A suction cup hangs on a 16 mm rod that slides down through a plate against a spring. The rod's upper end is threaded M12 and needs a head that presses on the spring, guides it and finally stops the rod. The spring, 40 mm outside and 20 mm inside, stands on the plate; it is 60 mm long unloaded and 52 mm as fitted, before the rod travels. After 22 mm of travel the head must land on the plate, round a 17 mm hole. A 2 × 24 mm pin passes through the rod 2 mm below its tip, flush with the head's top, and must lock the two together. The slider around it is 52 mm wide inside. The spring pushes with up to 1,260 N, and the cup may pull with up to 2,700 N. 1,600 pieces a year.

Spring and travel set the length. A flange rests on the spring, and below it a body must end 22 mm above the plate, so the body is 52 - 22 = 30 mm long. With a 5 mm flange the nut is 35 mm high. The body's 19.5 mm diameter guides the spring's 20 mm bore and still lands outside the 17 mm hole. The flange, 39 mm across, covers nearly the whole end of the spring.

It is turned and tapped from free-cutting 11SMnPb30, which suits small parts made by the thousand, and zinc-plated. Two flats 36 mm apart keep the nut from turning while the rod is screwed in. The slider leaves only 8 mm beside each flat, too little for the jaws of a standard spanner, so the nut is held with a fork cut from 4 mm steel plate, 50 mm wide with a 36.5 mm slot, pushed in through the slider's open end.

Two crossed slots, 3 mm wide and 4 mm deep, receive the pin every quarter turn. The pin's underside lies 3 mm down. A quarter turn back lowers the rod by 0.44 mm, and the pin still clears the slot's floor.

The part in build123d (millimetres):

```python
"""Stem nut. A castle nut: its flange holds the upper spring, its body guides that spring and is the stem's stop."""

import math
from collections import namedtuple
from build123d import *

SIDES = (-1, 1)
Tube = namedtuple("Tube", "w h wall r length")
ARM = Tube(50, 50, 3, 5, 1000)
ARM_Z = 225
SLIDER = Tube(60, 120, 4, 8, 60)
SLIDER_DROP = (SLIDER.h - SLIDER.w) / 2
SLIDER_BOTTOM = ARM_Z - SLIDER_DROP - SLIDER.h / 2
GUIDE_PILOT = SLIDER.wall
SEAT_Z = SLIDER_BOTTOM + GUIDE_PILOT
STEM_THREAD = 12
STEM_UP, STEM_DOWN = 4, 22
STEM_TOP = ARM_Z - ARM.h / 2 - STEM_UP
NUT_D, NUT_FLANGE_D, NUT_FLANGE, NUT_FLATS, NUT_SLOT_W, NUT_SLOT = 19.5, 39, 5, 36, 3, 4
NUT_H = STEM_TOP - STEM_DOWN - SEAT_Z


def outline(points, plane=Plane.XY):
    """A face through corners (u, v) or (u, v, radius)."""
    corners, runs = [Vector(p[0], p[1]) for p in points], []
    for k, (point, corner) in enumerate(zip(points, corners)):
        r = point[2] if len(point) > 2 else 0
        a, b = ((corners[(k + s) % len(corners)] - corner).normalized() for s in SIDES)
        half = math.radians(a.get_angle(b)) / 2
        runs.append([corner + a * r / math.tan(half), corner + (a + b).normalized() * (r / math.sin(half) - r), corner + b * r / math.tan(half)] if r else [corner])
    edges = [Edge.make_three_point_arc(*run) for run in runs if len(run) == 3]
    edges += [Edge.make_line(p[-1], q[0]) for p, q in zip(runs, runs[1:] + runs[:1]) if (p[-1] - q[0]).length > 1e-6]
    return plane * Face(Wire.combine(edges)[0])


def turned(profile, mode=Mode.ADD):
    """Revolves (radius, z) corners about Z."""
    revolve(outline(profile, Plane.XZ), Axis.Z, mode=mode)


thread, body, flange = STEM_THREAD / 2, NUT_D / 2, NUT_FLANGE_D / 2
with BuildPart() as part:
    turned([(thread, -NUT_H), (body - 0.3, -NUT_H), (body, 0.3 - NUT_H), (body, -NUT_FLANGE), (flange, -NUT_FLANGE), (flange, 0), (thread, 0)])
    with Locations(*[(s * NUT_FLATS, 0, 0) for s in SIDES]):
        Box(NUT_FLATS, NUT_FLANGE_D, 2 * NUT_FLANGE, mode=Mode.SUBTRACT)
    with PolarLocations(0, 2, 0, 180):
        Box(NUT_FLANGE_D, NUT_SLOT_W, 2 * NUT_SLOT, mode=Mode.SUBTRACT)

result = part.part
```
